The drain of a drone's chemical tank needs a removable closure that also feeds the pump and carries a height sensor of about 0.15 kg. From the neck's axis and the shoulder it closes against, a spigot 80 mm across and 62 mm in the bore reaches 7.5 mm down, with an O-ring of 3 mm cord on a groove floor of 75.4 mm and an upright 3.2 mm hole, 4.5 mm deep, in its end at x = −34.3; a ring nut, 85.85 mm wide inside at its narrowest, lifts the closure by its edge and leaves 80 mm open below. The suction fitting is G1/4 and points down on the +x side, the sensor's two brackets stand 28 mm apart with M4 screws along x, 26 mm below the shoulder, and we build 1,000 a year for contact with crop chemicals.

The closure must seal, stay in one position and carry things underneath, so it is a shallow cup moulded in PP, which bears the chemicals.

Its rim slides over the spigot with a bore of 80.2 mm. That squeezes the O-ring by about 19%, so sealing doesn't depend on how hard the nut is turned. The rim is 85.4 mm outside and passes the nut's thread. The cup is 11 mm high, with a 3 mm floor that stays 0.5 mm clear of the spigot's end, so the rim seats first.

A 2.8 mm peg enters the hole in the spigot. Without it the nut would drag hose and sensor round.

The outlet is a 19 mm boss at x = 30, tapped G1/4 after moulding; it stays 0.5 mm inside the nut's opening. Two ears, 5 mm thick and 24 mm wide, have their outer faces 28 mm apart, and their 4.5 mm holes lie 15 mm below the plate. A flat on the rim keeps the gate's mark off the nut.

The model, in CadQuery:

```python
"""Sump plate. From its underside. Its rim slides over the neck's O-ring and a peg clocks it; it has the outlet, and two ears for the height sensor."""

import cadquery as cq

DRAFT = 1
CLEAR_M4 = 4.5
SUMP_SPIGOT = (80, 7.5)
SUMP_KEY_X = -34.3
SUMP_KEY = (2.8, 3.5)
CAP_WALL = 3
SUMP_PLATE_D, SUMP_PLATE_H, SUMP_PLATE_PLAY = 85.4, 11, 0.2
GATE_FLAT_X = 0.7 - SUMP_PLATE_D / 2  # a flat on the plate's rim keeps the gate's vestige clear of the ring nut
OUTLET_X, OUTLET_BOSS, G14 = 30, (19, 10), (13.16, 1.337)  # G1/4 port
EAR_X, EAR_T, EAR_W, EAR_H, EAR_HOLE_Z = 14, 5, 24, 21, -15

bore = SUMP_SPIGOT[0] + SUMP_PLATE_PLAY

plate = cq.Workplane("XY").circle(SUMP_PLATE_D / 2).extrude(SUMP_PLATE_H, taper=0.6)
gate_flat = (
    cq.Workplane("XY")
    .center(GATE_FLAT_X - 2, 0)
    .rect(4, SUMP_PLATE_D)
    .extrude(SUMP_PLATE_H, taper=-0.6)
)
socket = (
    cq.Workplane("XY", origin=(0, 0, CAP_WALL))
    .circle(bore / 2)
    .extrude(SUMP_PLATE_H, taper=-0.6)
)
lead_in = (
    cq.Workplane("XY", origin=(0, 0, SUMP_PLATE_H))
    .circle((bore + 1.6) / 2)
    .extrude(-2, taper=25)
)
plate = plate.cut(gate_flat).cut(socket).cut(lead_in)

key = (
    cq.Workplane("XY", origin=(SUMP_KEY_X, 0, CAP_WALL))
    .circle(SUMP_KEY[0] / 2)
    .extrude(SUMP_KEY[1], taper=5)
)
ears = (
    cq.Workplane("XY")
    .pushPoints([(side * (EAR_X - EAR_T / 2), 0) for side in (1, -1)])
    .rect(EAR_T, EAR_W)
    .extrude(-EAR_H, taper=0.5)
)
outlet = (
    cq.Workplane("XY", origin=(OUTLET_X, 0, 0))
    .circle(OUTLET_BOSS[0] / 2)
    .extrude(-OUTLET_BOSS[1], taper=DRAFT)
)
plate = plate.union(key).union(ears).union(outlet)

port = (
    cq.Workplane("XY", origin=(OUTLET_X, 0, CAP_WALL))
    .circle(G14[0] / 2)
    .extrude(-(CAP_WALL + OUTLET_BOSS[1]))
)
ear_holes = (
    cq.Workplane("YZ", origin=(-EAR_X - 1, 0, EAR_HOLE_Z))
    .circle(CLEAR_M4 / 2)
    .extrude(2 * EAR_X + 2)
)

result = plate.cut(port).cut(ear_holes)
```
